- Datum: the upright kingpin's axis at axle height; x points out to the wheel, y up.
- Links two suspension arms to a steered front wheel of an 80 kg robot.
- Arms: 10 mm pivot screws lie fore and aft at x = −33, y = ±40, in flanged bushes 10 × 12 × 10 with 1 mm flanges. Each arm's fork is 26.2 mm wide inside.
- Kingpin: a 10 mm shoulder screw with a 60 mm shoulder, from y = −27 to 33.
- The steering knuckle turns on it between y = −16 and 22, with up to 0.4 mm of play. It turns 30 degrees one way and 22 the other, and its corners sweep a radius of 29.1 mm.
- Wheel load: 209 N at x = 45, three times that in a bump; 12 N m of braking.
- Wet and dirty.
- 100 a year, half of them for each side.

Three parallel or crossing bores must stay true to each other, so this is one milled piece of 6061-T6 with its kingpin hole reamed through both ears in one pass.

It is C-shaped. The ears stand 38.4 mm apart, for the 38 mm knuckle and its play, and are 11 and 10.6 mm thick. The body is 24 mm deep: with two 1 mm bush flanges it fills the fork but for 0.2 mm.

The spine's inner face lies at x = −31, clear of the knuckle's sweep, and the spine is 14 mm thick. If the whole bump moment bent it, 627 N × 83 mm = 52 N m on 24 × 14² / 6 = 784 mm³ would make 66 MPa. The alloy yields at about 275.

Front and back are alike, so the same piece turned over fits the other side. The outline is cut from plate, and anodising protects it.

CAD program (OpenSCAD, mm):

```openscad
// Kingpin carrier.

$fn = 96;

LEAD_IN = 0.5;
PIVOT_X = 70;
WISHBONE = 102;
WISHBONE_RISE = 40;
PIN = 10;
BUSH_D = 12;
FLANGE_T = 1;
KINGPIN_X = 205;
KINGPIN_PLAY = 0.4;
CARRIER_W = 24;
KNUCKLE_FLAT = 15;
STEER_ARM_T = 6;
CARRIER_EARS = [-27, 33];
SIDES = [1, -1];
eps = 0.01;

CARRIER_PIVOT = PIVOT_X + WISHBONE - KINGPIN_X;
CARRIER_JAWS = [-KNUCKLE_FLAT - FLANGE_T, KNUCKLE_FLAT + STEER_ARM_T + FLANGE_T + KINGPIN_PLAY];

function xy(p) = [p[0], p[1]];
function unit(v) = v / norm(v);

// The arc that rounds corner p, between its neighbours a and b.
function corner(a, p, b, r) =
    let (
        u = unit(a - p),
        v = unit(b - p),
        half = acos(u * v) / 2,
        centre = p + unit(u + v) * r / sin(half),
        start = p + u * r / tan(half) - centre,
        from = atan2(start[1], start[0]),
        sweep = sign(v[0] * u[1] - v[1] * u[0]) * (180 - 2 * half),
        steps = ceil($fn * abs(sweep) / 360)
    )
    [for (i = [0:steps]) centre + r * [cos(from + sweep * i / steps), sin(from + sweep * i / steps)]];

// A polygon with rounded corners; the third number in a point is that corner's radius.
module outline(points) {
    n = len(points);
    polygon([
        for (i = [0:n - 1])
            each corner(xy(points[(i + n - 1) % n]), xy(points[i]), xy(points[(i + 1) % n]), points[i][2])
    ]);
}

// A hole down from the origin, with a lead-in at the mouth.
module bore(d, depth, lead = LEAD_IN) {
    rotate_extrude()
        polygon([
            [0, eps],
            [d / 2 + lead + eps, eps],
            [d / 2, -lead],
            [d / 2, -depth - eps],
            [0, -depth - eps]
        ]);
}

// Lies flat: x outward from the kingpin, y upward from the axle.
module kingpin_carrier() {
    bottom = CARRIER_EARS[0];
    top = CARRIER_EARS[1];
    low = CARRIER_JAWS[0];
    high = CARRIER_JAWS[1];
    back = CARRIER_PIVOT - 12;
    boss = WISHBONE_RISE + 12;

    difference() {
        linear_extrude(CARRIER_W, center = true)
            outline([
                [back, -boss, 10], [back + 24, -boss, 10],
                [back + 27, bottom, 5], [12, bottom, 1],
                [12, low, 1], [back + 14, low, 5],
                [back + 14, high, 5], [12, high, 1],
                [12, top, 1], [back + 27, top, 5],
                [back + 24, boss, 10], [back, boss, 10]
            ]);

        for (k = SIDES, m = [0, 1])
            mirror([0, 0, m])
                translate([CARRIER_PIVOT, k * WISHBONE_RISE, CARRIER_W / 2])
                    bore(BUSH_D, CARRIER_W / 2);

        translate([0, top, 0])
            rotate([-90, 0, 0])
                bore(PIN, top - bottom);
    }
}

kingpin_carrier();
```
